- Turning half of a gimbal's roll motor: it holds the magnets and carries the fork with the ball.
- Datum: the motor axis, z = 0 at the front plane, z rising to the rear; x points up when the roll is level.
- Fork hub: flange 36 × 19 mm, seats at z = 0.5; two M3 screws, 13 mm either side of the axis, reach 4 mm in.
- Hollow shaft: neck 12.54 mm, must turn with the bell without play; its 15 mm head stops at z = 0.5.
- Magnet ring: 49 mm outside, z = 6.2 to 16.2.
- Windings start at z = 5.4. The fixed base, 52 mm across, starts at z = 19.8; its 48.4 mm step enters from z = 18.5.
- A fixed tooth, 30° wide at radius 10.4 and 1.1 mm thick, reaches forward to z = 3.2. It stands straight above the axis, a quarter turn from the two screws when the roll is level. It must stop the roll about 50° each way.
- Loads: 3.7 N m tilting, 0.17 N m torque.
- Dry, dusty air. 20 a year.

Everything here except the stop and two threads is round about one axis, so the bell is turned from 6061-T6, and the magnet seat and shaft bore can be cut true to each other.

The cup is 52 mm outside and 19.5 long. Its seat is bored to 49.05, which leaves room for adhesive and a wall of about 1.5. A 1 mm ledge at z = 6.2 sets the ring's depth. The shaft bore is 12.5, for 0.04 of interference.

The face is 5 thick and dished by 0.5, which leaves 4.5 mm of M3 thread, so the screws end inside it. Between diameters 32 and 46 a groove from behind thins it to 1.8 and saves weight outside the screws.

The stop is an arc groove, 2.4 wide and 2.1 deep. Its floor clears the tooth by 0.3. It ends 65° either side of centre; less half the tooth, 15°, that gives 50°.

The part in build123d (millimetres):

```python
"""Roll bell."""

import math
from dataclasses import dataclass
from build123d import *

EDGE = 0.3  # broken edges and lead-ins
PLAY = 0.05  # pilots and bonded seats
RING_PRESS = 0.01  # of a bearing's outer ring, M7
BEARING_W = 5  # series 68
COIL_END = 1.8  # end windings
WAVE_H = 0.8
CLIP_T = 1
SENSE_SEAT = 3


@dataclass(frozen=True)
class Motor:
    d: float  # drum
    length: float
    bell: float  # length of the bell
    rim: float  # chamfer at its face
    face: float  # thickness of that face
    dish: float  # recess in that face
    relief: tuple  # lightening groove behind the face: inner and outer diameter, depth
    bolt: float  # thread in the face
    bolts: tuple  # the angles of those holes
    bolt_circle: float
    stator: float
    stack: float
    iron: tuple  # of the stator: width of a tooth, depth of the yoke and of a tooth's shoe
    ring: float  # outside of the magnet ring
    shaft: float
    bore: float
    groove: float  # circlip groove
    bearing: float
    back: float  # rear face of the base's plate
    skirt: float  # rim that centres the housing
    housing: float
    pilot: float
    room: float  # encoder room
    wall: float  # rear wall of the housing
    rim_circle: float  # four M2.5 join housing and base
    rim_sink: float  # depth of their counterbores
    lead: tuple  # radius and angle at which the leads pass the base
    tooth: float = 0  # height of the stop tooth on the bearing tube

    tube = property(lambda m: m.bearing + 3.5)
    seat = property(lambda m: m.bearing - RING_PRESS)
    neck = property(lambda m: m.shaft + 2.5)
    head = property(lambda m: m.neck + 2.5)
    tip = property(lambda m: m.shaft - 2)
    wave_z = property(lambda m: m.face + 0.2)
    front_z = property(lambda m: m.wave_z + WAVE_H)
    rear_z = property(lambda m: m.clip_z - BEARING_W)
    clip_z = property(lambda m: m.back - CLIP_T - EDGE)
    sense_z = property(lambda m: m.back + 0.5)
    end_z = property(lambda m: m.sense_z + SENSE_SEAT + EDGE)
    stack_z = property(lambda m: m.face + 0.4 + COIL_END)
    ring_z = property(lambda m: m.stack_z - 1)
    floor_z = property(lambda m: m.length - m.wall)


ROLL = Motor(d=52, length=31, bell=19.5, rim=0.8, face=5, dish=0.5, relief=(32, 46, 2.7), bolt=3, bolts=(90, 270), bolt_circle=26,
             stator=41, stack=8, iron=(3.6, 1.9, 1.5), ring=49, shaft=10, bore=6, groove=9.6, bearing=19,
             back=22.5, skirt=1, housing=52, pilot=49, room=36, wall=2.7, rim_circle=43.5, rim_sink=2.5, lead=(14.5, 30), tooth=2.8)
ROLL_RANGE = (-45, 45)
STOP_OVER = 5
TOOTH_SPAN = 30
TOOTH_GROOVE_W = 2.4
TOOTH_GROOVE_DEEP = 2.1
TOOTH_R = (ROLL.tube + ROLL.bearing) / 4
DOWN = (Align.CENTER, Align.CENTER, Align.MAX)


def polar(r, angle):
    return r * math.cos(math.radians(angle)), r * math.sin(math.radians(angle))


def ring_of(d, angles):
    return [polar(d / 2, a) for a in angles]


def section(outside, inside):
    """The half section of a turned piece. Both lists rise along z as (diameter, z), or (diameter, z, radius) at the end of an arc."""
    with BuildSketch(Plane.XZ) as sketch:
        with BuildLine():
            for points in (outside, inside):
                for a, b in zip(points, points[1:]):
                    if len(b) == 3:
                        RadiusArc((a[0] / 2, a[1]), (b[0] / 2, b[1]), -b[2])
                    else:
                        Line((a[0] / 2, a[1]), (b[0] / 2, b[1]))
            for a, b in ((outside[0], inside[0]), (outside[-1], inside[-1])):
                if a != b:
                    Line((a[0] / 2, a[1]), (b[0] / 2, b[1]))
        make_face()
    return sketch.sketch


def hole(d, depth):
    """A plain hole into the face at each current location."""
    Cylinder(d / 2, depth, align=DOWN, mode=Mode.SUBTRACT)


def bell_profile(m):
    seat = m.ring + PLAY
    dish = [(m.d - 5, 0), (m.d - 5 - 2 * m.dish, m.dish)] if m.dish else []
    outside = [(m.d - 2 * m.rim, 0), (m.d, m.rim), (m.d, m.bell - EDGE), (m.d - 2 * EDGE, m.bell)]
    inside = [*dish, (m.neck + 2 * EDGE, m.dish), (m.neck, m.dish + EDGE), (m.neck, m.face), (m.ring - 2, m.face), (m.ring - 2, m.ring_z),
              (seat, m.ring_z), (seat, m.bell - EDGE), (seat + 2 * EDGE, m.bell)]
    return outside, inside


def bell(m):
    with BuildPart() as part:
        revolve(section(*bell_profile(m)), Axis.Z)
        with BuildSketch(Plane.XY.offset(m.face)):
            Circle(m.relief[1] / 2)
            Circle(m.relief[0] / 2, mode=Mode.SUBTRACT)
        extrude(amount=-m.relief[2], mode=Mode.SUBTRACT)
        with Locations(*[(x, y, m.face) for x, y in ring_of(m.bolt_circle, m.bolts)]):
            hole(m.bolt, m.face)
    return part.part


def tooth_groove():
    reach = ROLL_RANGE[1] + STOP_OVER + TOOTH_SPAN / 2 - math.degrees(TOOTH_GROOVE_W / 2 / TOOTH_R)
    with BuildSketch(Plane.XY.offset(ROLL.face)) as sketch:
        SlotArc(CenterArc((0, 0), TOOTH_R, -reach, 2 * reach, mode=Mode.PRIVATE), TOOTH_GROOVE_W)
    return sketch.sketch


with BuildPart() as part:
    add(bell(ROLL))
    extrude(tooth_groove(), TOOTH_GROOVE_DEEP, dir=(0, 0, -1), mode=Mode.SUBTRACT)

result = part.part
```
